In a drone's motor two 6004 bearings stand on a 20 mm shaft, with 28 mm between the facing sides of their inner rings. A single M8 screw in the shaft's end clamps both rings against a collar, and this piece passes the clamping force, about 12 kN, from one ring to the other. It turns with the shaft at up to 2,500 rpm, inside a fixed bore of 37 mm. The inner rings are 27 mm across on their faces, and nothing may touch the seals outside them. With eight motors to an aircraft, 480 are needed a year.

A plain sleeve carries the clamp straight through. At 25 mm outside it stays 1 mm inside the rings' edge, clear of the seals, and 6 mm from the fixed bore. The 20.2 mm bore slips over the shaft without guiding on it, so only the bearings locate the shaft.

That leaves 170 mm² of section. 12 kN makes 70 MPa, which 7075 bears easily at about a third of steel's weight.

The length of 28 mm is what matters, along with end faces that are parallel; a crooked face would tilt the inner rings as the screw is tightened. So the sleeve is turned and parted from hollow bar, then faced to length. Tumbling takes off burrs that could get into a bearing.

The part in FreeCAD (millimetres):

```python
"""Bearing spacer. The shaft's screw clamps both inner rings through it."""

import FreeCAD as App
import Part
from FreeCAD import Vector

PILOT_H = 3
BEARING_BORE = 20
BEARING_W = 12
CLIP_Z = 49
COLLAR_D = 25


def sleeve(bore, d, z0, z1):
    base = Vector(0, 0, z0)
    outer = Part.makeCylinder(d / 2, z1 - z0, base)
    return outer.cut(Part.makeCylinder(bore / 2, z1 - z0, base))


SPACER_BORE, SPACER_L = BEARING_BORE + 0.2, CLIP_Z + PILOT_H - 2 * BEARING_W

result = sleeve(SPACER_BORE, COLLAR_D, 0, SPACER_L)
Part.show(result)
```
